- Closes the left side of a feeding robot's base and carries two wheel drives and an anti-tip roller.
- Datum: y runs back from the nose face, z up from the floor.
- Adjoining steel sheets: underside at z 85, rear wall at y 780. The nose is upright to z 188, then slopes back at 28° to z 268, the deck's top. Together they must form one stiff, sealed tub.
- Drive housings, 68 diameter with a 90 flange outside: centres at y 150 and 630, z 130; four M5 screws on a 79 circle, put in from outside.
- Roller, 50 diameter, on an M8 thread at y 870, z 50; its middle is 12.5 inside the plate's inner face.
- Loads: 700 N a wheel; 920 N on the roller when the robot rocks back.
- Damp stable; hands touch the edges. The edge drum takes 300 mm at most.
- 10 a year.

One flat plate can do all of this, so I cut it by laser from S235, which welds to the sheets around it. At 4 mm it holds five turns of M5 thread, so the housings screw straight into it without nuts behind. The two 68.3 mm holes pass the housings with 0.3 mm of play.

The plate runs on behind the rear wall as a tail for the roller. At its root the tail is 105 mm deep: 6 × 920 × 90 / (4 × 105²) = 11 MPa. The roller stands 14.5 mm off the plate's middle, which loads the tail sideways with 13.3 Nm. Near the roller the slanting tail is only 47 mm wide. Taken wholly as bending there, that gives 6 × 13,300 / (47 × 4²) = 106 MPa, under half this steel's yield. The tail's underside stays 5 mm above the roller's lowest point, so the roller lands first.

At 890 mm the plate is too long for the drum, so its edges are broken on both faces with a chamfer mill. It is powder coated with the welded tub.

The part in build123d (millimetres):

```python
"""Side plate."""

import math
from build123d import *

def sin(degrees):
    return math.sin(math.radians(degrees))


def cos(degrees):
    return math.cos(math.radians(degrees))


def tan(degrees):
    return math.tan(math.radians(degrees))


def corners(a, b, about=(0, 0)):
    """The four corners of a rectangle of half sizes a and b."""
    return [(about[0] + i * a, about[1] + j * b) for i in (-1, 1) for j in (-1, 1)]


def bolt_circle(d, about=(0, 0)):
    return corners(d / 2 * cos(45), d / 2 * sin(45), about)


LENGTH = 780
FLOOR, NOSE_TOP, DECK = 85, 188, 268
SLOPE = 28
SLOPE_RUN = (DECK - NOSE_TOP) / tan(SLOPE)
SIDE_T = 4
ROLLER_AT = (870, 50)
TAIL_R = 20
TAIL_ROOT = 190
TYRE_D = 260
AXLE_Y = (150, 630)
AXLE_Z = TYRE_D / 2
HOUSING_D = 68
HOUSING_HOLES = bolt_circle(79)
ADD = Mode.ADD
CUT = Mode.SUBTRACT
CENTRE = [(0, 0)]


def across(axis, at):
    """The sketch plane square to an axis: (y, z) across X, (x, z) across Y, (x, y) across Z."""
    return {"X": Plane.YZ.offset(at), "Y": Plane.XZ.offset(-at), "Z": Plane.XY.offset(at)}[axis]


def point(axis, spot, at):
    return across(axis, at).from_local_coords(tuple(spot))


def push(sketch, axis, span, mode=ADD):
    extrude(sketch.sketch, amount=span[1] - span[0], dir=point(axis, (0, 0), 1), mode=mode)


def rod(d, span, spots=CENTRE, axis="Z", mode=ADD):
    with BuildSketch(across(axis, span[0])) as sketch, Locations(*spots):
        Circle(d / 2)
    push(sketch, axis, span, mode)


def holes(d, span, spots=CENTRE, axis="Z"):
    rod(d, span, spots, axis, CUT)


def outline(points):
    """A polygon whose points are (u, v), or (u, v, radius) where the corner is round."""
    with BuildSketch() as sketch:
        Polygon(*(p[:2] for p in points), align=None)
        for u, v, radius in (p for p in points if len(p) == 3):
            fillet(sketch.vertices().sort_by_distance((u, v, 0))[0], radius)
    return sketch.sketch


def prism(points, span, axis="Z", mode=ADD):
    extrude(across(axis, span[0]) * outline(points), amount=span[1] - span[0], dir=point(axis, (0, 0), 1), mode=mode)


def shifted(spots, about):
    return [(u + about[0], v + about[1]) for u, v in spots]


def side_plate():
    y, z = ROLLER_AT
    prism([(0, FLOOR, 2), (LENGTH, FLOOR, 10), (y - 10, z - TAIL_R, 15), (y + TAIL_R, z - TAIL_R, 15), (y + TAIL_R, z + 10, 15), (LENGTH, TAIL_ROOT, 10), (LENGTH, DECK, 2),
           (SLOPE_RUN, DECK, 4), (0, NOSE_TOP, 4)], (0, SIDE_T), "X")
    holes(8.2, (0, SIDE_T), [ROLLER_AT], "X")
    for y in AXLE_Y:
        holes(HOUSING_D + 0.3, (0, SIDE_T), [(y, AXLE_Z)], "X")
        holes(5, (0, SIDE_T), shifted(HOUSING_HOLES, (y, AXLE_Z)), "X")


with BuildPart() as plate:
    side_plate()

result = plate.part
```
